The lower half of the toggle in an air-powered bench crimping press is a strut, 38 mm from pin to pin, that carries 25 kN from the knee down to the ram at up to 1,000 strokes an hour; we need 300 a year. On the middle of the 20 mm knee pin sits a connecting link, 10 mm thick with an eye of 16 mm radius, which swings from 87° to 118° against the strut, while the upper links on this pin and the crosshead's ears on the 20 mm ram pin, 16.5 mm above their floor, both start 15.4 mm either side of the centre plane. The knee pin turns in bronze bushes of 20 x 24 x 10 mm, rated at 100 N/mm², but the ram pin, with a flat 8 mm long at mid-length, must turn with the strut.

The connecting link has to enter at the knee, while the ram pin needs a firm hold, so the strut is forked at one end and solid at the other. I mill it from heat-treated 42CrMo4 flat bar. Both holes are reamed through the solid before the slot is cut, so the two bush seats stay in line.

- **Width:** 30.4 mm leaves 0.2 mm a side to the upper links and the ears.
- **Slot:** 10.4 mm wide, again 0.2 mm a side. It leaves two 10 mm cheeks with one bush each: 25,000 / (2 x 20 x 10) = 63 N/mm². Its rounded end lies 23 mm from the knee's axis, clear of the link's eye, and 5 mm of steel remain before the ram pin's hole.
- **Outline:** both ends have a 16 mm radius, 4 mm more than the bush seat and 0.5 mm short of the crosshead's floor. The cheeks carry 25,000 / (2 x 10 x 32) = 39 N/mm².
- **Ram pin:** an M5 thread, square to the load, takes a set screw that bears on the pin's flat.

The fork is blackened.

The model, in FreeCAD:

```python
"""Toggle fork. The toggle's lower half; the connecting link lies in its slot.

The knee's axis is z and the ram pin lies toward +x; z = 0 is one side face, so the centre plane is at z = FORK_W / 2.
"""

import FreeCAD as App
import Part
from FreeCAD import Vector

FRONT = Vector(0, -1, 0)

END_PLAY = 0.2
LINK_L, LINK_R, LINK_T, TOGGLE_PIN_D, TOGGLE_BUSH_D = 38, 16, 10, 20, 24  # 25 kN put 63 N/mm2 on the bushes
LOWER_LINK_X = LINK_T / 2 + END_PLAY
FORK_W, FORK_SLOT_L, FORK_SLOT_R = 2 * (LOWER_LINK_X + LINK_T), LINK_R + 7, LOWER_LINK_X


def arm(r, length):
    """Two equal circles and their tangents: the hub at the origin, the tip so far out along x."""
    tip = [Vector(length, -r, 0), Vector(length + r, 0, 0), Vector(length, r, 0)]
    hub = [Vector(0, r, 0), Vector(-r, 0, 0), Vector(0, -r, 0)]
    return Part.Face(Part.Wire([
        Part.Arc(*tip).toShape(),
        Part.LineSegment(tip[2], hub[0]).toShape(),
        Part.Arc(*hub).toShape(),
        Part.LineSegment(hub[2], tip[0]).toShape(),
    ]))


fork = arm(LINK_R, LINK_L).extrude(Vector(0, 0, FORK_W))
fork = fork.cut(Part.makeCylinder(TOGGLE_BUSH_D / 2, FORK_W))
fork = fork.cut(Part.makeCylinder(TOGGLE_PIN_D / 2, FORK_W, Vector(LINK_L, 0, 0)))
fork = fork.cut(Part.makeCylinder(5 / 2, 2 * LINK_R, Vector(LINK_L, 0, FORK_W / 2), FRONT))

# The slot is drawn flat, then stood up to run through from back to front
slot_x = FORK_SLOT_L - FORK_SLOT_R
slot = arm(FORK_SLOT_R, 2 * slot_x).extrude(Vector(0, 0, 4 * LINK_R))
slot.Placement = App.Placement(Vector(-slot_x, 2 * LINK_R, FORK_W / 2), App.Rotation(Vector(1, 0, 0), 90))
fork = fork.cut(slot).removeSplitter()

result = fork
Part.show(result)
```
